Two steel pins, nominally 141.4 mm apart, align the halves of a robot tool changer; one enters a round bushing that fixes position, and this second bushing must stop rotation only, since halves from different sets are mixed and their pin spacing varies by some tenths of a millimetre. Its pin is 12.46 mm across over the first 8 mm below the mating face, tapers to 10 mm at 29.7 mm, may arrive 1.5 mm off centre, and pushes with up to 6.3 kN at right angles to the line of the pins, in which direction the play may be 0.02 mm. The bushing sits in an aluminium body 36.5 mm thick that can be bored to 22 mm, must stay below the mating face, and meets coolant mist and a million insertions; 1,200 a year.

Tight one way and free the other means a slot. It is 12.5 mm wide and 13.7 mm long, with the long way on the line of the pins, so spacing errors of half a millimetre do not bind.

The bushing is turned from 420 stainless, slotted, hardened to 54 HRC, and its slot is jig ground. Its 17.05 mm seat is pressed into a 17 mm hole. That closes the slot by about 0.02 mm, to 12.48 mm, which leaves the 0.02 mm of play asked for.

The 21 mm flange, 3 mm thick, stops it at the right depth. A relief under the flange lets the grinding wheel run out. The 0.8 mm chamfer at the mouth adds to the pin's taper: (12.48 − 10) / 2 + 0.8 = 2.0 mm of catch.

A line engraved on the flange shows the slot's direction, which must be right before pressing.

The part in OpenSCAD (millimetres):

```openscad
// Oblong bushing. z = 0 is the top of its flange, 0.15 mm below the mating face; x is the line of the pins.

$fn = 96;
eps = 0.01;

MOUTH = 0.3;  // chamfer of the flange's edges, and radial depth of the seat's lead-in
LEAD = 1;  // length of the seat's lead-in
PIN_BORE = 12.5;
PIN_SHOULDER_D = 21;
PIN_SHOULDER_L = 3;
// grinding reliefs
UNDERCUT = 0.3;
BUSH_UNDERCUT_W = 0.9;
BUSH_SEAT_D = 17;
BUSH_L = 14;
BUSH_PRESS = 0.05;
BUSH_LEAD = 0.8;
BUSH_SLOT = 1.2;  // the second bushing is oblong along the line of the pins
TICK_DEPTH = 0.2;  // line by which the oblong bushing is turned into place

// A 90 degree engraved line along x in the plane z = 0.
module tick(start, end) {
    translate([start, 0, 0])
        rotate([90, 0, 90])
            linear_extrude(end - start)
                polygon([[-TICK_DEPTH - eps, eps], [0, -TICK_DEPTH], [TICK_DEPTH + eps, eps]]);
}

module bushing_blank() {
    seat = (BUSH_SEAT_D + BUSH_PRESS) / 2;
    flange = PIN_SHOULDER_D / 2;
    rotate_extrude()
        polygon([
            [0, -BUSH_L],
            [seat - MOUTH, -BUSH_L],
            [seat, LEAD - BUSH_L],
            [seat, -PIN_SHOULDER_L - BUSH_UNDERCUT_W],
            [seat - UNDERCUT, -PIN_SHOULDER_L - BUSH_UNDERCUT_W],
            [seat - UNDERCUT, -PIN_SHOULDER_L],
            [flange - MOUTH, -PIN_SHOULDER_L],
            [flange, MOUTH - PIN_SHOULDER_L],
            [flange, -MOUTH],
            [flange - MOUTH, 0],
            [0, 0],
        ]);
}

// An oblong cutter from z up by h, its end radius going from r1 to r2.
module slot(z, h, r1, r2) {
    hull()
        for (x = [-BUSH_SLOT / 2, BUSH_SLOT / 2])
            translate([x, 0, z])
                cylinder(h = h, r1 = r1, r2 = r2);
}

module oblong_bushing() {
    bore = PIN_BORE / 2;
    difference() {
        bushing_blank();
        slot(-BUSH_L - eps, BUSH_L + 2 * eps, bore, bore);
        slot(-BUSH_LEAD, BUSH_LEAD + eps, bore, bore + BUSH_LEAD + eps);
        tick(0, PIN_SHOULDER_D);
    }
}

oblong_bushing();
```
